- Top piece of a scissor jack: it takes up to 14.7 kN from a car's sill and passes it to two arms.
- The sill ends in a seam 6 mm thick, which lies across the jack, square to the plane in which the arms swing. It must not slide off sideways.
- Datum: midway between two Ø9 rivets, which lie 35 mm apart and are fixed in this piece.
- The arms between its sides are 34 mm wide, and their ends sweep a 23 mm radius about the rivets.
- Each rivet loads the piece with up to 13.3 kN, half at each end.
- Room: no more than 31.7 mm above the rivets, as the jack must fold to 95 mm and they then stand 63.2 mm above the ground. With the jack folded, the lower arms' teeth begin 15 mm below them, under the piece's sides, and the base 27 mm below them.
- Exposed to rain, salt and scraped paint; 200,000 a year.

The seam crosses the piece from side to side, so an inverted U puts a wall under it at each side, and the load runs through these walls to the rivets. It is blanked and formed from 2.5 mm S355, then trimmed and pierced. It is powder coated only once it is riveted to the arms: a coat of 0.06 mm would narrow the 9.1 mm holes to 8.98 mm, too tight for the rivets. At each rivet hole the sheet sees 6,650 / (9 x 2.5) = 295 MPa, under its 355 MPa yield.

A dip 1.5 mm deep locates the seam. Its flat floor is about 8.5 mm wide between gentle 10 mm radii, which suit both the press and the 6 mm seam. A central 8 mm hole goes through it.

Inside, the walls are 34.6 mm apart, 0.3 mm clear of the arms on each side. The top stands 31 mm above the rivets, so its underside is 28.5 mm up, or 27 mm below the dip, and clears the 23 mm sweep. The sides reach 9 mm below the rivets, 6 mm clear of the lower arms' teeth, and the piece is 51 mm long. The 9.1 mm holes hold the rivets fast, so that only the arms turn.

The model, in FreeCAD:

```python
"""Saddle."""

import math

import FreeCAD as App
import Part
from FreeCAD import Vector

PIVOT_X = 17.5
T, BRACKET_T = 2, 2.5        # arms; base and saddle
BEND_R = 3
CORNER = BEND_R + T          # outside radius of arms, base and saddle
PLAY = 0.3                   # beside an arm and round its pins, with room for the powder coat
UPPER_HALF = 17
SADDLE_L, SADDLE_TOP, SADDLE_SKIRT, SKIRT_R = 51, 31, 9, 5
SADDLE_HALF = UPPER_HALF + PLAY + BRACKET_T
DIP, DIP_FLOOR, DIP_MOUTH, DIP_R, SADDLE_HOLE_D = 1.5, 11, 23, 10, 8
RIVET_D = 9
BRACKET_HOLE = RIVET_D + 0.1


def cross_edges(shape):
    """Edges that run along Y, centred on the XZ plane."""
    return [e for e in shape.Edges if abs(e.CenterOfMass.y) < 1]


def saddle_form(skin):
    """All that lies inside the saddle's outer face (skin 0) or inner face (skin BRACKET_T)."""
    x, bottom = SADDLE_L / 2 + 10 + skin, -SADDLE_SKIRT - 10 - skin
    half, top = SADDLE_HALF - skin, SADDLE_TOP - skin
    slope = math.atan2(DIP, (DIP_MOUTH - DIP_FLOOR) / 2)
    shift = skin * math.tan(slope / 2)
    crown = [(x, top), (DIP_MOUTH / 2 + shift, top), (DIP_FLOOR / 2 + shift, top - DIP)]
    points = [*crown, *[(-u, v) for u, v in reversed(crown)], (-x, bottom), (x, bottom)]
    outline = Part.makePolygon([Vector(u, -half, v) for u, v in points + points[:1]])
    form = Part.Face(outline).extrude(Vector(0, 2 * half, 0))

    # the skin tightens the bends at the mouth of the dip and widens those at its floor
    middle = (DIP_MOUTH + DIP_FLOOR) / 4
    mouth = [e for e in cross_edges(form) if middle < abs(e.CenterOfMass.x) < SADDLE_L / 2]
    form = form.makeFillet(DIP_R - skin, mouth)
    floor = [e for e in cross_edges(form) if abs(e.CenterOfMass.x) < middle]
    form = form.makeFillet(DIP_R + skin, floor)

    shoulders = [
        e for e in form.Edges
        if abs(e.CenterOfMass.y) > 1 and e.CenterOfMass.z > SADDLE_TOP / 2
    ]
    return form.makeFillet(CORNER - skin, shoulders)


side_outline = Part.makeBox(
    SADDLE_L, 4 * SADDLE_HALF, 2 * SADDLE_TOP,
    Vector(-SADDLE_L / 2, -2 * SADDLE_HALF, -SADDLE_SKIRT),
)
side_outline = side_outline.makeFillet(SKIRT_R, cross_edges(side_outline))

saddle = saddle_form(0).cut(saddle_form(BRACKET_T)).common(side_outline)
saddle = saddle.cut(Part.makeCylinder(SADDLE_HOLE_D / 2, SADDLE_TOP))
for x in (-PIVOT_X, PIVOT_X):
    saddle = saddle.cut(
        Part.makeCylinder(
            BRACKET_HOLE / 2, 4 * SADDLE_HALF, Vector(x, -2 * SADDLE_HALF, 0), Vector(0, 1, 0)
        )
    )

result = saddle
Part.show(result)
```
